A small vehicle's wheel splits at its middle plane so that the tyre can be fitted without levers. This part is one side. Datum: the wheel's axis and middle plane.

- The opposite side meets it at the middle plane; four M6 bolts on 108 mm join them.
- Hub: 40 mm pilot and four M8 bolts on 78 mm, clamping both sides. Its 94 mm flange lies against the wheel's inner side.
- Tyre 13 × 5.00-6 with tube, at 1.4 bar: bead seat 151.6 mm, outer face of the bead 51 mm from the middle plane.
- Bent valve, up to 9 mm thick, leaving the tube at the middle plane and turning outward at 59 mm radius.
- Wheel load 613 N up and 490 N sideways at the tread; torque 86 N m.
- Wet grass and gravel.
- 1,600 a year.

At 1,600 a year, one shape for both sides is worth having. The bolt circles and the valve notch are symmetrical about one line, so a half turned round matches its twin.

The part is a round dish, and spinning needs just a mandrel where pressing needs a die set. I choose 3.04 mm 5052, which forms well and resists wet. Spinning asks for generous bends, here 6.1 mm on the tyre side at the flange.

From the flat disc the wall rises at 69.5 mm outside radius, slopes out to the 75.8 mm bead seat, then turns outward as the flange and a flared lip. The dish leaves 66.5 mm inside radius, ample for the hub's flange.

The centre hole is 40.4 mm, so the hub's pilot centres the wheel. Bolt holes are drilled in a jig. A 12 mm wide notch, milled through the disc and the foot of the wall, passes the valve. The tube presses on its edges beside the valve, and sharp ones would cut it, so they are rounded by hand to 1 mm on the tyre side and along the middle plane. The notch's cutter has 2 mm corners, which let the rounding run on without a break.

Off the hub, the four M6 bolts alone hold the sides together. The tyre is widest at 118 mm radius, so its air parts them with 0.14 N/mm² × π × (118² − 69.5²) mm² = 4,000 N, and whoever undoes these bolts on a full tyre can be badly hurt. So "LET AIR OUT FIRST" stands in 5 mm letters inside the dish, opposite the notch, between two M6 holes at 54 mm radius, where the hub's flange leaves it in sight. A laser engraves it 0.2 mm deep, as its beam easily reaches the floor of the dish.

The part in FreeCAD (millimetres):

```python
"""Rim half. A spun dish; two stand back to back as a split rim, and their notches pass the valve."""

import math
import FreeCAD as App
import Part
from FreeCAD import Vector

SHEET = 1.9
ALU_SHEET = 3.04
BEND_R = SHEET
CLEAR = {3: 3.4, 3.5: 3.9, 4: 4.5, 5: 5.5, 6: 6.6, 8: 9}  # clearance holes, ISO 273 medium
WHEEL_BOLT_PCD, RIM_BOLT_PCD = 78, 108
BEAD_R = 75.8  # bead seat of a 6 inch rim, 151.6 mm
RIM_HOLE_D, RIM_BEND_R = 40.4, 7.6
WELL_R, WELL_Z, SEAT_Z, RIM_FLANGE_Z, LIP_START_R, LIP_R, LIP_Z = 68, 20, 29, 52.5, 88, 94, 58.5  # on the sheet's middle line
VALVE_R = 59
NOTCH_W = 12
NOTCH_DEPTH = 5.5
NOTCH_CORNER_R, NOTCH_EDGE_R = 2, 1  # the cutter's corners, and the rounding that spares the tube
WARNING, LETTER_SIZE, LETTER_DEPTH = "LET AIR OUT FIRST", 7, 0.2  # size 7 gives capitals 5 mm high

# DejaVu Sans, in units of 1/2048 of the letter size: advance width, then closed outlines.
# A tuple is a corner; a list is a smooth curve, with control points and points on the curve in turn.
UNITS = 2048
GLYPHS = {
    " ": (651, []),
    "A": (1401, [
        [(586, 1493), (815, 1493), (1384, 0), (1174, 0), (1038, 383), (365, 383), (229, 0), (16, 0)],
        [(700, 1294), (426, 551), (975, 551)],
    ]),
    "E": (1294, [
        [(201, 1493), (1145, 1493), (1145, 1323), (403, 1323), (403, 881), (1114, 881), (1114, 711), (403, 711),
         (403, 170), (1163, 170), (1163, 0), (201, 0)],
    ]),
    "F": (1178, [
        [(201, 1493), (1059, 1493), (1059, 1323), (403, 1323), (403, 883), (995, 883), (995, 713), (403, 713),
         (403, 0), (201, 0)],
    ]),
    "I": (604, [[(201, 1493), (403, 1493), (403, 0), (201, 0)]]),
    "L": (1141, [[(201, 1493), (403, 1493), (403, 170), (1130, 170), (1130, 0), (201, 0)]]),
    "O": (1612, [
        [[(1121, 1520), (1309, 1309.5), (1497, 1099), (1497, 745), (1497, 392), (1309, 181.5), (1121, -29),
          (807, -29), (492, -29), (303.5, 181), (115, 391), (115, 745), (115, 1099), (303.5, 1309.5), (492, 1520),
          (807, 1520)]],
        [[(587, 1356), (457.5, 1192), (328, 1028), (328, 745), (328, 463), (457.5, 299), (587, 135), (807, 135),
          (1027, 135), (1155.5, 299), (1284, 463), (1284, 745), (1284, 1028), (1155.5, 1192), (1027, 1356),
          (807, 1356)]],
    ]),
    "R": (1423, [
        [[(974, 678), (1035.5, 606), (1097, 534), (1159, 408)],
         (1364, 0), (1147, 0), (956, 383),
         [(882, 533), (812.5, 582), (743, 631), (623, 631)],
         (403, 631), (403, 0), (201, 0), (201, 1493), (657, 1493),
         [(913, 1493), (1039, 1386), (1165, 1279), (1165, 1063), (1165, 922), (1099.5, 829), (1034, 736),
          (909, 700)]],
        [(403, 1327), (403, 797), (657, 797),
         [(803, 797), (877.5, 864.5), (952, 932), (952, 1063), (952, 1194), (877.5, 1260.5), (803, 1327),
          (657, 1327)]],
    ]),
    "S": (1300, [
        [(1096, 1247),
         [(981, 1302), (879, 1329), (777, 1356), (682, 1356), (517, 1356), (427.5, 1292), (338, 1228), (338, 1110),
          (338, 1011), (397.5, 960.5), (457, 910), (623, 879)],
         (745, 854),
         [(971, 811), (1078.5, 702.5), (1186, 594), (1186, 412), (1186, 195), (1040.5, 83), (895, -29), (614, -29),
          (508, -29), (388.5, -5), (269, 19), (141, 66)],
         (141, 274),
         [(264, 205), (382, 170), (500, 135), (614, 135), (787, 135), (881, 203), (975, 271), (975, 397),
          (975, 507), (907.5, 569), (840, 631), (686, 662)],
         (563, 686),
         [(337, 731), (236, 827), (135, 923), (135, 1094), (135, 1292), (274.5, 1406), (414, 1520), (659, 1520),
          (764, 1520), (873, 1501), (982, 1482), (1096, 1444)]],
    ]),
    "T": (1251, [
        [(-6, 1493), (1257, 1493), (1257, 1323), (727, 1323), (727, 0), (524, 0), (524, 1323), (-6, 1323)],
    ]),
    "U": (1499, [
        [(178, 1493), (381, 1493), (381, 586),
         [(381, 346), (468, 240.5), (555, 135), (750, 135), (944, 135), (1031, 240.5), (1118, 346), (1118, 586)],
         (1118, 1493), (1321, 1493), (1321, 561),
         [(1321, 269), (1176.5, 120), (1032, -29), (750, -29), (467, -29), (322.5, 120), (178, 269), (178, 561)]],
    ]),
}


def folded(corners, thickness=SHEET, radius=BEND_R):
    """The section of a bent sheet, from the corners of its middle line."""
    points = [Vector(x, 0, z) for x, z in corners]
    ways = [(b - a).normalize() for a, b in zip(points, points[1:])]
    normals = [Vector(-way.z, 0, way.x) for way in ways]
    middle_r = radius + thickness / 2
    sides, starts, ends = [], [], []
    for side in (thickness / 2, -thickness / 2):
        edges = []
        at = points[0] + normals[0] * side
        starts.append(at)
        for i, corner in enumerate(points[1:-1]):
            half_turn = ways[i].getAngle(ways[i + 1]) / 2
            setback = middle_r * math.tan(half_turn)
            inward = (ways[i + 1] - ways[i]).normalize()
            centre = corner + inward * (middle_r / math.cos(half_turn))
            start = corner - ways[i] * setback + normals[i] * side
            end = corner + ways[i + 1] * setback + normals[i + 1] * side
            middle = centre - inward * start.distanceToPoint(centre)
            edges.append(Part.LineSegment(at, start).toShape())
            edges.append(Part.Arc(start, middle, end).toShape())
            at = end
        last = points[-1] + normals[-1] * side
        edges.append(Part.LineSegment(at, last).toShape())
        ends.append(last)
        sides.append(edges)
    end_edge = Part.LineSegment(ends[0], ends[1]).toShape()
    start_edge = Part.LineSegment(starts[1], starts[0]).toShape()
    return Part.Face(Part.Wire(sides[0] + [end_edge] + sides[1][::-1] + [start_edge]))


def ring(diameter, start=0):
    return [(diameter / 2 * math.cos(math.radians(a)), diameter / 2 * math.sin(math.radians(a))) for a in range(start, 360, 90)]


def smooth(points):
    """One spline through a run of parabolas; the points are on the curve and control points in turn."""
    controls = points[1::2]
    knots = [0.0, 1.0]
    for before, on, after in zip(controls, points[2::2], controls[1:]):
        step = (knots[-1] - knots[-2]) * on.distanceToPoint(after) / on.distanceToPoint(before)
        knots.append(knots[-1] + step)
    mults = [3] + [1] * (len(knots) - 2) + [3]
    curve = Part.BSplineCurve()
    curve.buildFromPolesMultsKnots([points[0]] + controls + [points[-1]], mults, knots, False, 2)
    return curve.toShape()


def outline(contour):
    """A closed wire of a letter, at its final size."""
    scale = LETTER_SIZE / UNITS
    runs = [step if isinstance(step, list) else [step] for step in contour]
    at = runs[-1][-1]
    edges = []
    for run in runs:
        points = [Vector(x * scale, y * scale, 0) for x, y in [at] + run]
        edges.append(Part.LineSegment(*points).toShape() if len(points) == 2 else smooth(points))
        at = run[-1]
    return Part.Wire(edges)


RIM_LINE = [(RIM_HOLE_D / 2, ALU_SHEET / 2), (WELL_R, ALU_SHEET / 2), (WELL_R, WELL_Z), (BEAD_R - ALU_SHEET / 2, SEAT_Z),
            (BEAD_R - ALU_SHEET / 2, RIM_FLANGE_Z), (LIP_START_R, RIM_FLANGE_Z), (LIP_R, LIP_Z)]

# the notch's cutter; its round corners give the notch one smooth edge
r, z = NOTCH_W / 2, -NOTCH_DEPTH
slot = Part.Wire([
    Part.LineSegment(Vector(r, BEAD_R, z), Vector(r, VALVE_R, z)).toShape(),
    Part.Arc(Vector(r, VALVE_R, z), Vector(0, VALVE_R - r, z), Vector(-r, VALVE_R, z)).toShape(),
    Part.LineSegment(Vector(-r, VALVE_R, z), Vector(-r, BEAD_R, z)).toShape(),
    Part.Arc(Vector(-r, BEAD_R, z), Vector(0, BEAD_R + r, z), Vector(r, BEAD_R, z)).toShape(),
])
cutter = Part.Face(slot).extrude(Vector(0, 0, 2 * NOTCH_DEPTH))
cutter = cutter.makeFillet(NOTCH_CORNER_R, [e for e in cutter.Edges if e.CenterOfMass.z > NOTCH_DEPTH - 0.01])

rim = folded(RIM_LINE, ALU_SHEET, RIM_BEND_R - ALU_SHEET / 2).revolve(Vector(0, 0, 0), Vector(0, 0, 1), 360)
holes = [Part.makeCylinder(CLEAR[8] / 2, ALU_SHEET + 2, Vector(x, y, -1)) for x, y in ring(WHEEL_BOLT_PCD)]
holes += [Part.makeCylinder(CLEAR[6] / 2, ALU_SHEET + 2, Vector(x, y, -1)) for x, y in ring(RIM_BOLT_PCD, 45)]
rim = rim.cut(holes)
rim = rim.cut(cutter)
# the rounding follows this edge from the middle plane up the foot of the wall, where the tube presses
notch_end = Part.Vertex(0, VALVE_R - NOTCH_W / 2, 0)
rim = rim.makeFillet(NOTCH_EDGE_R, [min(rim.Edges, key=lambda e: e.distToShape(notch_end)[0])])

# the warning is read from inside the dish, opposite the notch
faces = []
x = 0
for char in WARNING:
    advance, contours = GLYPHS[char]
    if contours:
        face = Part.makeFace([outline(contour) for contour in contours], "Part::FaceMakerBullseye")
        faces.append(face.translated(Vector(x * LETTER_SIZE / UNITS, 0, 0)))
    x += advance
middle = Part.makeCompound(faces).BoundBox.Center
letters = []
for face in faces:
    across = face.BoundBox.Center.x
    letter = face.translated(Vector(-across, -RIM_BOLT_PCD / 2 - middle.y, ALU_SHEET - LETTER_DEPTH))
    letter.rotate(Vector(0, 0, 0), Vector(0, 0, 1), math.degrees((across - middle.x) / (RIM_BOLT_PCD / 2)))
    letters.append(letter.extrude(Vector(0, 0, 2 * LETTER_DEPTH)))
rim = rim.cut(letters)

result = rim
Part.show(result)
```
